- Bottom plate of a 28 kg bench oven. It ties cabinet, chassis and control panel together and closes the wiring bay.
- Datum, mm: x from the centreline, y back from the cabinet's front. Everything above rests at one level, 12 over the bench.
- Cabinet shell: 330 wide, 356 deep; flanges from x ±143 outward, screw holes at x ±152, y 28, 178 and 328, M4 earth nuts at (±152, 110).
- Chassis: flanges from x ±120 to ±139, M4 nuts at x ±129, y 27, 110 and 320. Rubber feet, 20 across, go under the first and last.
- Control panel: screw holes at (±100, 11).
- From below, a technician must reach the switch and thermostat (y under 45), fuse terminals (y 323) and chamber screws at x ±55, y 70.5 and 317. A separate cover shuts this access.
- Load: with 80 N on the handle of the open door, 258 in front of the cabinet, the front left foot may carry 28 x 9.81 / 4 + 80 x (258 + 320) / (320 - 27) = 226 N.
- 400 a year.

Each foot screw passes through this plate into a nut in the chassis flange. The chamber's weight therefore goes straight down through the sheet into the feet and does not bend it. The door's load does: it comes through the cabinet's flanges, whose screws stand 13 mm outside the feet. Of the front left foot's 226 N, 158 N comes that way, and 158 x 13 = 2050 N mm on a strip some 46 mm wide would put 183 MPa into a sheet of 1.21 mm (46 x 1.21² / 6 = 11.2 mm³), above the 140 MPa at which DC01 may already yield. The flat plate is therefore 2 mm thick (46 x 2² / 6 = 30.7 mm³), which brings the stress down to 67 MPa. To keep everything above at 12 over the bench, the feet must be 10 high instead of 10.8; this is asked of their designer. It is laser-cut and powder coated.

A hatch of 196 x 300 mm, from y 26 to 326, gives the access. It brings the front controls within a hand's reach and uncovers the fuse terminals and all four chamber screws, the rear ones with 5 mm to spare beyond their heads. The sheet left beside it is 64.5 mm wide and carries both rows of side screws and the feet.

The plate measures 325 x 351 mm with R11 corners, so its edge stays 2.5 mm inside the cabinet's outline and out of sight.

Holes for M4 are 4.5 mm and those for 3.5 mm tapping screws 4 mm. Four 2.9 mm pilot holes beside the hatch take the cover's 3.5 mm tapping screws; 2.7 mm would be tight in sheet this thick. Toothed washers under the four bonding screws bite through the paint to earth the plate.

CAD program (FreeCAD, mm):

```python
"""Base."""

import FreeCAD as App
import Part
from FreeCAD import Vector

T = 2  # bears the door's load between the cabinet's flanges and the feet
PILOT = 2.9  # for 3.5 mm tapping screws in 2 mm steel
CLEAR = 4
CLEAR_M4 = 4.5
SIDES = (-1, 1)
WIDTH = 330
DEPTH = 356
FRONT_R = 11
SHELL_SCREW_X = 152
FOOT_X = 129
SHELL_SCREWS = [(s * SHELL_SCREW_X, y) for s in (-1, 1) for y in (28, DEPTH / 2, DEPTH - 28)]
HATCH, HATCH_Y, HATCH_LAP = (196, 300), 176, (14, 8)
HATCH_SCREWS = [(s * (HATCH[0] + HATCH_LAP[0]) / 2, HATCH_Y + k * 115) for s in SIDES for k in SIDES]
TOE_Y = 19
PANEL_SCREWS = [(-100, 11), (100, 11)]
FEET = [(s * FOOT_X, y) for s in (-1, 1) for y in (TOE_Y + 8, 320)]
SHIELD_BONDS, SHELL_BONDS = ([(s * x, 110) for s in (-1, 1)] for x in (FOOT_X, SHELL_SCREW_X))


def rounded_plate(width, depth, radius, y):
    """Plate of thickness T with rounded corners, centred on (0, y)."""
    plate = Part.makeBox(width, depth, T, Vector(-width / 2, y - depth / 2, 0))
    corners = [e for e in plate.Edges if e.BoundBox.ZLength > T / 2]
    return plate.makeFillet(radius, corners)


def holes(points, diameter):
    """Drills through the plate at the given points."""
    return [Part.makeCylinder(diameter / 2, T + 2, Vector(x, y, -1)) for x, y in points]


base = rounded_plate(WIDTH - 5, DEPTH - 5, FRONT_R, DEPTH / 2)
base = base.cut(rounded_plate(*HATCH, 10, HATCH_Y))
base = base.cut(
    holes(FEET + SHIELD_BONDS + SHELL_BONDS, CLEAR_M4)
    + holes(SHELL_SCREWS + PANEL_SCREWS, CLEAR)
    + holes(HATCH_SCREWS, PILOT)
)

result = base
Part.show(result)
```
